Each fork of a driverless stacker is a steel channel, open below and 168 mm wide inside, and its tip must be closed from underneath to hold two photoelectric sensors that look forward. The sensors are 30 x 22 x 12 mm with two M3 threads 18 mm apart along the fork; their middles are 30 and 40 mm behind the tip, at 58 mm to one side of the fork's middle and 5 mm to the other. Stiffening ribs inside the fork end 208 mm behind the tip. The underside runs 25 mm above the floor and may scrape on debris, and 600 are needed a year.

The part is a floor and a sensor mount in one, so a flat plate does it: 3 mm S235, laser cut and welded between the fork's side walls. It is 168 wide to fill the channel, and 200 long, which stops it 8 short of the ribs.

It lies level with the walls' lower edges, so nothing hangs below the fork to catch on a pallet or on the floor. For the same reason the four M3 screws are countersunk from below. Their heads are about 1.9 deep, which the 3 mm plate takes with metal to spare.

Once unscrewed from underneath, the sensors slide out through the fork's open end. Both forks use the same piece. It is tumbled before welding, because the tip is where hands and film wrap meet the edge.

CAD program (build123d, mm):

```python
"""Tip floor."""

import math
from build123d import *

FORK_W = 180
FORK_T = 6
TIP_FLOOR_L = 200
TIP_FLOOR_T = 3
TIP_SENSORS = [(-30, -58), (-40, 5)]  # from the tip and the middle of the fork
CLEAR = {3: 3.4, 4: 4.5, 5: 5.5, 6: 6.6, 8: 9, 10: 11, 12: 13.5, 16: 17.5}
SUNK_HEAD = {3: 6.72, 4: 8.96, 10: 22.4, 12: 26.9, 16: 31}
SIDES = (-1, 1)
CUT = Mode.SUBTRACT


def corners(w, h, at=(0, 0), r=0):
    return [(at[0] + a * w / 2, at[1] + b * h / 2, *([r] if r else [])) for a, b in ((-1, -1), (1, -1), (1, 1), (-1, 1))]


def rounding(before, at, after, r):
    """Start, middle and end of the arc of radius r in a corner."""
    a, b = (before - at).normalized(), (after - at).normalized()
    half = math.radians(a.get_angle(b)) / 2
    return at + a * (r / math.tan(half)), at + (a + b).normalized() * (r / math.sin(half) - r), at + b * (r / math.tan(half))


def edges_through(points, closed):
    spots = [Vector(*p[:2]) for p in points]
    turns = [rounding(spots[k - 1], s, spots[(k + 1) % len(spots)], p[2]) if len(p) > 2 and p[2] else (s, None, s) for k, (s, p) in enumerate(zip(spots, points))]
    edges = []
    for k, (start, middle, end) in enumerate(turns):
        if middle is not None:
            edges.append(Edge.make_three_point_arc(start, middle, end))
        following = turns[(k + 1) % len(turns)][0]
        if (closed or k < len(turns) - 1) and (following - end).length > 1e-6:
            edges.append(Edge.make_line(end, following))
    return edges


def outline(points):
    """A face inside the points; a third number rounds that corner."""
    return Face(Wire(edges_through(points, True)))


def prism(face, low, high, plane=Plane.XY, mode=Mode.ADD):
    """Extrudes a face, or an outline's points, between two heights above a plane."""
    face = outline(face) if isinstance(face, list) else face
    extrude(plane.offset(low) * face, amount=high - low, dir=plane.z_dir, mode=mode)


def rounds(d, spots, low, high, plane=Plane.XY, mode=Mode.ADD):
    add([Solid.make_cylinder(d / 2, abs(high - low), Plane(plane.from_local_coords((u, v, min(low, high))), z_dir=plane.z_dir)) for u, v in spots], mode=mode)


def holes(d, spots, low, high, plane=Plane.XY):
    rounds(d, spots, low, high, plane, CUT)


def sunk_holes(m, spots, face, back, plane=Plane.XY):
    holes(CLEAR[m], spots, face, back, plane)
    way = plane.z_dir * math.copysign(1, back - face)
    add([Solid.make_cone(SUNK_HEAD[m] / 2, m / 2, (SUNK_HEAD[m] - m) / 2, Plane(plane.from_local_coords((u, v, face)), z_dir=way)) for u, v in spots], mode=CUT)


TIP_SENSOR_HOLES = [(s * 9, 0) for s in SIDES]
TIP_SCREWS = [(x + u, y) for x, y in TIP_SENSORS for u, _ in TIP_SENSOR_HOLES]

with BuildPart() as floor:
    prism(corners(TIP_FLOOR_L, FORK_W - 2 * FORK_T, (-TIP_FLOOR_L / 2, 0)), 0, TIP_FLOOR_T)
    sunk_holes(3, TIP_SCREWS, 0, TIP_FLOOR_T)

result = floor.part
```
